The left thigh of a dancing robot carries its hip pitch and knee drives, whose parallel axes are 148 mm apart. Both cases are 92 mm across and 42 mm deep, with their mounting faces in one plane and outputs pointing outward; each has a 70 mm pilot 2 mm high, six M4 threads on an 80 mm circle and a 50 mm output. Neighbouring plates, 78 mm across at the hip and 76 at the knee, turn from 11 mm outside the mounting plane on 54 mm hubs. The calf folds back 120°. Its stop pad, 44 to 58 mm ahead of the knee axis and 2 mm below it, must meet the thigh 4° past straight. Either drive gives 34 N m, and the hip can bend the thigh sideways with as much. The hip swings the thigh from 35° back to 90° forward, and at 40° back the thigh must meet the hip's link. Two bundles of leads, 5.4 mm thick, are tied to the thigh, one on its outer and one on its inner side. The cases need to shed heat in rooms up to 30 °C. Five are needed yearly.

Sideways bending enters at the hip drive's seat, so that is where the material goes. The thigh is printed in PA12 with its seats up, layers running from hip to knee, and the seats are then milled and reamed.

- Seats: 10 mm plates with cups 26 mm deep, bored to 92.06 mm so that the cases share the bending. Six screws through steel sleeves hold 6 × 2500 × 0.2 × 0.04 = 120 N m.
- Middle: a block 46 mm thick and about 70 wide, with a hollow and an 8 mm hole that lets the powder out. At 34 N m it sees under 2 MPa. A web leads the load into both sides of the hip cup and stops the hip at 40° back with its rear edge, and a 7 mm cheek stiffens the outside between the turning plates.
- Heat: four 14 mm windows bare the knee case.
- Knee: a front pad ends 2 mm above the axis, so the pads meet at 4°. Behind, the block stays within 20 mm of the axes to let the calf fold.

The model, in CadQuery:

```python
"""Left thigh. The origin is on the hip pitch axis, 9 mm outside the mounting plane; +x points outward, -y forward and +z up, and the knee axis is at z = -148."""

import cadquery as cq

THIGH = 148
PLAY, LEAD_IN, GAP = 0.3, 0.5, 1  # a side in printed pockets; chamfers; between links that pass each other
COUNTERBORE = 6.4
ACT_D = 92
ACT_BACK = 42
PILOT_D = 70
PILOT_H = 2
CASE_CIRCLE = 80
THIGH_PLATE = 10
HUB_D = 54
CUP_D, CUP_DEPTH, CUP_PLAY = 97, 26, 0.06  # bored to the case, which goes in with heat paste: the cup shares the bending and leaves no dead air
CUP_VENT, CUP_VENTS, CUP_VENT_PITCH = 14, 4, 25  # square windows that bare the case; their number, and degrees from one to the next
CUP_VENT_AT = 345  # the middle of the knee's row, on the rear or under side
THIGH_GRIP = 8  # length of the sleeves
SLEEVE_HOLE, SLEEVE_FLANGE, SLEEVE_RIM = 6.5, 12, 1  # rim is the flange's thickness
SQUEEZE = 0.04
ESCAPE_D = 8
WALL = 2.5
BUNDLE = 5.4
ANCHOR_LOOP = 9
TIE_STRAP = (2.5, 1)
PITCH_X = -9  # mounting face of the actuators
THIGH_OUTLINE = [(-36, -27), (-51, -62), (-50, -108), (-48, -146), (0, -146), (20, -108), (20, -27)]
THIGH_INNER, THIGH_BEVEL = -45, 9
THIGH_WEB = [(-47, -8), (-50, -62), (20, -62), (41, -24)]  # leads the hip's roll torque into both sides of the cup
THIGH_STOP = ((-29, -1), (-58, -45), (-146, -109))
THIGH_CHEEK, THIGH_CHEEK_RISE = [(-42, -42), *THIGH_OUTLINE[1:3], (-4, -106), (10, -76), (10, -54), (-8, -42)], 7
THIGH_WEDGE, THIGH_WEDGE_TIP = [(-46, -54), (-57, -71), (-48, -106)], (-31, -50, -66)
THIGH_GROOVES, THIGH_GROOVE_Z = (-15, -10, -5), (-84, -108)
THIGH_POCKET = ((-33, -11), (-38, 6), (-92, -62))
THIGH_TIES = [(-22, -72), (13, -55)]  # on the outer and the inner side
GROOVE_D = 1.2
FAR = (-400, 400)
THIGH_FACE = PITCH_X + THIGH_PLATE


def block(xs, ys, zs):
    middle = tuple(sum(ends) / 2 for ends in (xs, ys, zs))
    return cq.Workplane("XY", origin=middle).box(*(abs(b - a) for a, b in (xs, ys, zs)))


def across(size, middle=0):
    return middle - size / 2, middle + size / 2


def slab(corners, span):
    return cq.Workplane("YZ", origin=(span[0], 0, 0)).polyline(corners).close().extrude(span[1] - span[0])


def pyramid(base, tip):
    """A solid on a triangular base."""
    points = [*base, tip]
    faces = [
        cq.Face.makeFromWires(cq.Wire.makePolygon([cq.Vector(*p) for p in points[:i] + points[i + 1:]], close=True))
        for i in range(4)
    ]
    return cq.Workplane(obj=cq.Solid.makeSolid(cq.Shell.makeShell(faces)))


def case_seat():
    """Bored cup with its lead-in, pilot bore and screw holes for the hip pitch actuator's case."""
    bore, pilot, passage, top = (ACT_D + CUP_PLAY) / 2, PILOT_D / 2 + PLAY / 2, HUB_D / 2 + GAP, THIGH_PLATE + GAP
    profile = [
        (0, -ACT_BACK), (bore + LEAD_IN, -ACT_BACK), (bore + LEAD_IN, LEAD_IN - CUP_DEPTH), (bore, 2 * LEAD_IN - CUP_DEPTH),
        (bore, 0), (pilot + LEAD_IN, 0), (pilot, LEAD_IN), (pilot, PILOT_H + PLAY), (passage, PILOT_H + PLAY), (passage, top), (0, top),
    ]
    seat = cq.Workplane("YX", origin=(PITCH_X, 0, 0)).polyline(profile).close().revolve(360, (0, 0), (0, 1))
    rim = THIGH_GRIP + SQUEEZE - SLEEVE_RIM
    for d, start, end in ((SLEEVE_HOLE, -0.1, THIGH_GRIP), (SLEEVE_FLANGE + 2 * PLAY, rim, top)):
        seat = seat.union(
            cq.Workplane("YZ", origin=(PITCH_X + start, 0, 0))
            .polarArray(CASE_CIRCLE / 2, 0, 360, 6)
            .circle(d / 2)
            .extrude(end - start)
        )
    return seat


def tie_tunnel(point, normal, along):
    """A curved tunnel under a bundle of leads, for the tie that holds it to the face."""
    width, thickness = (size + 2 * PLAY for size in TIE_STRAP)
    return (
        cq.Workplane(cq.Plane(point, normal, along))
        .center(BUNDLE - ANCHOR_LOOP / 2, 0)
        .circle(ANCHOR_LOOP / 2 + thickness)
        .circle(ANCHOR_LOOP / 2)
        .extrude(width / 2, both=True)
    )


def stop_block(xs, ys, zs, dimple):
    """A chamfered pad on the front of a leg link."""
    stop = block(xs, ys, zs).faces("<Y").edges().chamfer(1.5)
    return stop.cut(cq.Workplane("XZ", origin=(sum(xs) / 2, ys[0], zs[1] - 8)).circle(dimple / 2).extrude(-2))


def make_left_thigh():
    bevelled = [(y + THIGH_BEVEL * (y < 0), z) for y, z in THIGH_OUTLINE]
    thigh = (
        cq.Workplane("YZ", origin=(THIGH_INNER, 0, 0))
        .polyline(bevelled).close()
        .workplane(offset=THIGH_BEVEL)
        .polyline(THIGH_OUTLINE).close()
        .loft(ruled=True)
    )
    thigh = thigh.union(slab(THIGH_OUTLINE, (THIGH_INNER + THIGH_BEVEL, THIGH_FACE)))
    thigh = thigh.union(slab(THIGH_CHEEK, (THIGH_FACE, THIGH_FACE + THIGH_CHEEK_RISE)))
    thigh = thigh.faces(">X").edges().chamfer(2)

    cups = (
        cq.Workplane("YZ", origin=(PITCH_X - CUP_DEPTH, 0, 0))
        .pushPoints([(0, 0), (0, -THIGH)])
        .circle(CUP_D / 2)
        .extrude(CUP_DEPTH + THIGH_PLATE)
    )
    thigh = thigh.union(cups)
    thigh = thigh.union(slab(THIGH_WEB, (PITCH_X - CUP_DEPTH, THIGH_FACE)))
    thigh = thigh.union(pyramid([(THIGH_FACE, y, z) for y, z in THIGH_WEDGE], THIGH_WEDGE_TIP))

    for x in THIGH_GROOVES:
        thigh = thigh.cut(block(across(GROOVE_D, x), (FAR[0], THIGH_OUTLINE[2][0] + GROOVE_D / 2), THIGH_GROOVE_Z))
    thigh = thigh.union(stop_block(*THIGH_STOP, COUNTERBORE))
    thigh = thigh.cut(block(*THIGH_POCKET))
    escape = tuple(sum(ends) / 2 for ends in THIGH_POCKET[:2])
    thigh = thigh.cut(cq.Workplane("XY", origin=(*escape, -THIGH)).circle(ESCAPE_D / 2).extrude(THIGH))

    thigh = thigh.cut(tie_tunnel((THIGH_FACE + THIGH_CHEEK_RISE, *THIGH_TIES[0]), (1, 0, 0), (0, 0, -1)))
    thigh = thigh.cut(tie_tunnel((THIGH_INNER, *THIGH_TIES[1]), (-1, 0, 0), (0, -1, -1)))

    seat = case_seat()
    thigh = thigh.cut(seat).cut(seat.translate((0, 0, -THIGH)))

    window = (
        cq.Workplane("ZX", origin=(PITCH_X + GAP - CUP_DEPTH / 2, (ACT_D + CUP_PLAY) / 2 - GAP, -THIGH))
        .rect(CUP_VENT, CUP_VENT)
        .extrude(GAP + 2 * WALL)
        .edges("|Y")
        .fillet(3)
    )
    for k in range(CUP_VENTS):
        angle = CUP_VENT_AT + (k - (CUP_VENTS - 1) / 2) * CUP_VENT_PITCH
        thigh = thigh.cut(window.rotate((0, 0, -THIGH), (1, 0, -THIGH), angle))
    return thigh


result = make_left_thigh()
```
